- Lets a fingertip work a small slide switch that sits inside a toy's body. It is the toy's only stop control, so it must be easy to find from below and must not fall out.
- Datum: centre axis, heights from the floor, nose toward +x.
- Switch lever: 2 mm wide in y, 1.5 high, centred at height 27.15; stands out from x = 20.35 to 22.35. It travels 2 mm in y, about y = -7.4, with about 2 N.
- Nose wall: x = 22.25 to 23, underside of the body at 23. A slot runs through wall and floor, 6.3 wide at height 28, a little narrower below. It is open at the top until the body's upper shell closes it at 28.
- Below the body, a battery box ends at x = 21.5.
- Circuit board above at 29. A fixed spoke stands at y = -2.1.
- Dry rooms, children's hands, falls of 1.5 m.
- One per toy, 200,000 a year.

The fingertip has to reach past the body's underside, so the knob is a bar that hangs to height 19, 4 mm below it. The bar is 3.4 mm wide, which leaves room in the slot for the 2 mm travel. It stands 0.7 mm proud of the nose wall and clears the battery box by 0.3 mm.

A press fit alone could let go in a fall. A wing 8.2 mm wide therefore runs behind the wall. It is wider than the slot, so the knob stays captive even when it comes loose from the lever. At the end of its travel the wing is 0.2 mm from the spoke.

The pocket is 0.06 mm smaller than the lever each way, with a chamfered mouth, and is simply pressed on. Moulded polypropylene gives enough for that. The piece lies on its back in the mould, and the core forms the pocket without a slide.

The model, in build123d:

```python
"""Switch knob."""

from functools import cache
from build123d import *

WALL = 0.75
PLAY = 0.1
KNOB_W, KNOB_BOTTOM, KNOB_BACK, KNOB_FRONT = 3.4, 19, 21.8, 23.7
KNOB_WING_W, KNOB_WING_Z, KNOB_WING_FROM, KNOB_WING_TO, KNOB_PRESS = 8.2, 24, 20.55, 22.05, 0.06
SLIDE_SWITCH_H = 3.5  # body height, along the lever
SLIDE_SWITCH_MID = 1.85  # how far the body's middle lies below the board's underside
SLIDE_SWITCH_LEVER = 2  # how far the lever stands out
SLIDE_SWITCH_LEVER_X = 2  # lever size along the travel
SLIDE_SWITCH_LEVER_Y = 1.5  # lever size across
BOARD_Z = 29
SWITCH_AT, LEVER_Z = (18.6, -7.4), BOARD_Z - SLIDE_SWITCH_MID


def slab(x0, x1, y0, y1, z0, z1):
    with BuildPart() as block:
        with Locations(((x0 + x1) / 2, (y0 + y1) / 2, (z0 + z1) / 2)):
            Box(abs(x1 - x0), abs(y1 - y0), abs(z1 - z0))
    return block.part


def knob_pocket():
    tip = SWITCH_AT[0] + SLIDE_SWITCH_H / 2 + SLIDE_SWITCH_LEVER
    wide, high = (SLIDE_SWITCH_LEVER_X - KNOB_PRESS) / 2, (SLIDE_SWITCH_LEVER_Y - KNOB_PRESS) / 2
    return slab(KNOB_WING_FROM, tip + PLAY, -wide, wide, LEVER_Z - high, LEVER_Z + high)


@cache
def make_knob():
    """It is pressed onto the switch's lever; its wings run behind the nose wall, and its bar hangs below the body, where a fingertip reaches it.
    x and heights are the toy's; y = 0 is the knob's own middle, which travels between y = -6.4 and -8.4 in the toy."""
    top = LEVER_Z + (SLIDE_SWITCH_LEVER_Y - KNOB_PRESS) / 2
    with BuildPart() as knob:
        add(slab(KNOB_BACK, KNOB_FRONT, -KNOB_W / 2, KNOB_W / 2, KNOB_BOTTOM, top))
        fillet(knob.edges().filter_by(Axis.X).group_by(Axis.Z)[0], 1)
        fillet(knob.faces().sort_by(Axis.X)[-1].edges().sort_by(Axis.Z)[:-1], 0.4)
        add(slab(KNOB_WING_FROM, KNOB_WING_TO, -KNOB_WING_W / 2, KNOB_WING_W / 2, KNOB_WING_Z, top + WALL))
        add(knob_pocket(), mode=Mode.SUBTRACT)
        chamfer(knob.faces().sort_by(Axis.X)[0].inner_wires()[0].edges(), 0.15)
    return knob.part


result = make_knob()
```
